A jaw crusher's grey iron toggle is 760 mm wide, with ends rounded to 20 mm radius, and each end needs a hard, renewable seat in which it can rock through 5 degrees, 331 times a minute. From the centre of the round end, looking along the thrust, the slot that holds the seat has its mouth 8 mm and its floor 45 mm ahead; it is 90.5 mm high, and either crosses a body 880 mm wide with open ends or is 888 mm long with 11 mm corner radii, and four M12 bolts pass into its floor 411 mm to each side and 31 mm above and below, clamping angle keepers over the seat's ends. The thrust is 580 kN, dust and rain get in, grease is smeared on by hand, and 80 are used a year.

The thrust comes in along a line, at 580,000 / 760 = 763 N/mm. A groove of the toggle's own 20 mm radius would make the end rub as it rocks. At 25 mm radius the end rolls instead, and the contact is still close: I estimate a peak pressure of about 435 MPa. On a flat face it would be √(100 / 20) = 2.2 times as high.

The pad is milled from 42CrMo4 flat bar, and its groove is induction-hardened against grit. The groove is 12 mm deep and leaves 25 mm of steel behind it.

The pad is 37 mm thick, which brings its face level with the slot's mouth. At 90 mm high it has 0.25 mm of play above and below. It is 864 mm long, so its square ends stay 12 mm from the closed slot's ends and clear the 11 mm corners.

Four 13.5 mm holes, beyond the ends of the toggle, take the bolts.

The part in OpenSCAD (millimetres):

```openscad
// Toggle pad. Origin on the axis of the toggle's end, which comes from +z.

$fn = 96;

TOGGLE_R = 20;
PAD_GROOVE_R = 25;  // wider than the toggle's end, so that this rolls and does not rub
PAD_HALF = 432;
PAD_HEIGHT = 90;
PAD_FACE = 8;
PAD_BACK = 45;
PAD_CHAMFER = 2;
KEEPER_HOLE_X = 411;
KEEPER_PITCH = 62;
PAD_BOLT_D = 12;
CLEAR = [[12, 13.5], [16, 17.5], [20, 22], [24, 26]];
SIDES = [1, -1];
eps = 0.1;

// Section across the pad: y to the right, z up.
module pad_profile() {
    half = PAD_HEIGHT / 2;
    difference() {
        polygon([
            [-half + PAD_CHAMFER, -PAD_BACK],
            [half - PAD_CHAMFER, -PAD_BACK],
            [half, -PAD_BACK + PAD_CHAMFER],
            [half, -PAD_FACE],
            [-half, -PAD_FACE],
            [-half, -PAD_BACK + PAD_CHAMFER]
        ]);
        translate([0, PAD_GROOVE_R - TOGGLE_R])
            circle(r = PAD_GROOVE_R);
    }
}

module keeper_holes() {
    for (a = SIDES, b = SIDES)
        translate([a * KEEPER_HOLE_X, b * KEEPER_PITCH / 2, -PAD_BACK - eps])
            cylinder(d = lookup(PAD_BOLT_D, CLEAR), h = PAD_BACK - PAD_FACE + 2 * eps);
}

module pad() {
    difference() {
        rotate([90, 0, 90])
            linear_extrude(height = 2 * PAD_HALF, center = true)
                pad_profile();
        keeper_holes();
    }
}

pad();
```
